Inside a robot's wrist, a belt pulley must drive a bevel gear through a wall that keeps grease from the belt. All positions run along the shaft from the point where the bevel gears' axes cross, in mm.
- Bevel gear: bore 15, back face at 34, key 5 × 5 × 12 centred at 24.
- Two ball bearings, 20 bore and 14 wide: 35.5 to 49.5 and 56 to 70.
- Lip seal for a 20 shaft: 49.8 to 54.8.
- Pulley: bore 19, from 70 to 107, key 6 × 6 × 25 centred at 91. Its foot must rest on the outer bearing's inner ring.
- Torque peaks at 21 N m, at up to 3,000 rpm. The belt pulls 1,000 N at 94.5.
- Yearly need: 300.

I step the shaft down both ways from one collar, 25 mm across and 1.5 mm wide. The bevel gear's back bears on one side of it and the inner bearing on the other. The 20 mm seat ends at 69.5, half a millimetre short of the bearing's face, so that the pulley's foot presses on the ring and not on the shaft. Both bearings and the seal must pass over that end, and a sharp step there, 0.5 mm high, can cut the seal's lip. So the seat's last 1.5 mm, from 68 to 69.5, are a taper down to 19 mm with polished edges, which leaves the outer bearing 12 of its 14 mm on the full seat; the pulley's keyway is taped over while the seal goes on.

The weakest place in torsion is the 15 mm end, where the keyway leaves 12 mm: 16 × 21,000 / (π × 12³) = 62 MPa. At the outer bearing the belt bends the shaft with 1,000 × 31.5 N mm, about 40 MPa.

Tempered 42CrMo4 carries both and can be hardened locally. It needs that under the seal's lip, which would wear a groove in soft steel. The shaft is turned from bar, then the seal's track is ground together with the bearing seat.

CAD program (CadQuery, mm):

```python
"""J6 cross shaft."""

import cadquery as cq

SMALL_FIT = 0.01
EDGE = 0.5  # lead-in chamfer of turned pieces
KEYS = {15: (5, 12, 3), 19: (6, 25, 3.5)}  # DIN 6885 A by shaft: width, length and depth in the shaft
MOTOR_SHAFT = 19
J6_OFFSET = 1.5 * (26 + 78) / 2  # module * (pinion + wheel) / 2
MITRE_BACK = 34
MITRE_BORE = 15
JOURNAL_END = -148
SHAFT_D = 20


def shaft_keyway(shaft, at):
    """A shaft's keyway, which lies on +x."""
    wide, long, sunk = KEYS[shaft]
    floor = cq.Plane(origin=(shaft / 2 - sunk, 0, at), xDir=(0, 0, 1), normal=(1, 0, 0))
    return cq.Workplane(floor).slot2D(long, wide).extrude(sunk + 1)


SLEEVE_END = -JOURNAL_END - J6_OFFSET
MITRE_TOE, MITRE_KEY_AT, CROSS_COLLAR, PULLEY_KEY_AT, PULLEY_TOP = 15, 24, MITRE_BACK + 1.5, 21, 37
SEAT_TAPER = 1.5  # leads the bearings and the seal's lip onto their seat; its edges are polished
CROSS_KEYS = [(MITRE_BORE, MITRE_KEY_AT), (MOTOR_SHAFT, SLEEVE_END + PULLEY_KEY_AT)]


def make_j6_cross_shaft():
    mitre_r = (MITRE_BORE - 0.02) / 2
    collar_r = (SHAFT_D + 5) / 2
    seat_r = (SHAFT_D + SMALL_FIT) / 2
    pulley_r = (MOTOR_SHAFT - 0.02) / 2
    seat_end = SLEEVE_END - 0.5
    top = SLEEVE_END + PULLEY_TOP

    profile = [
        (0, MITRE_TOE),
        (mitre_r - EDGE, MITRE_TOE),
        (mitre_r, MITRE_TOE + EDGE),
        (mitre_r, MITRE_BACK),
        (collar_r - EDGE, MITRE_BACK),
        (collar_r, MITRE_BACK + EDGE),
        (collar_r, CROSS_COLLAR - EDGE),
        (collar_r - EDGE, CROSS_COLLAR),
        (seat_r, CROSS_COLLAR),
        (seat_r, seat_end - SEAT_TAPER),
        (pulley_r, seat_end),
        (pulley_r, top - EDGE),
        (pulley_r - EDGE, top),
        (0, top),
    ]
    shaft = cq.Workplane("XZ").polyline(profile).close().revolve(360, (0, 0, 0), (0, 1, 0))
    for key in CROSS_KEYS:
        shaft = shaft.cut(shaft_keyway(*key))
    return shaft


result = make_j6_cross_shaft()
```
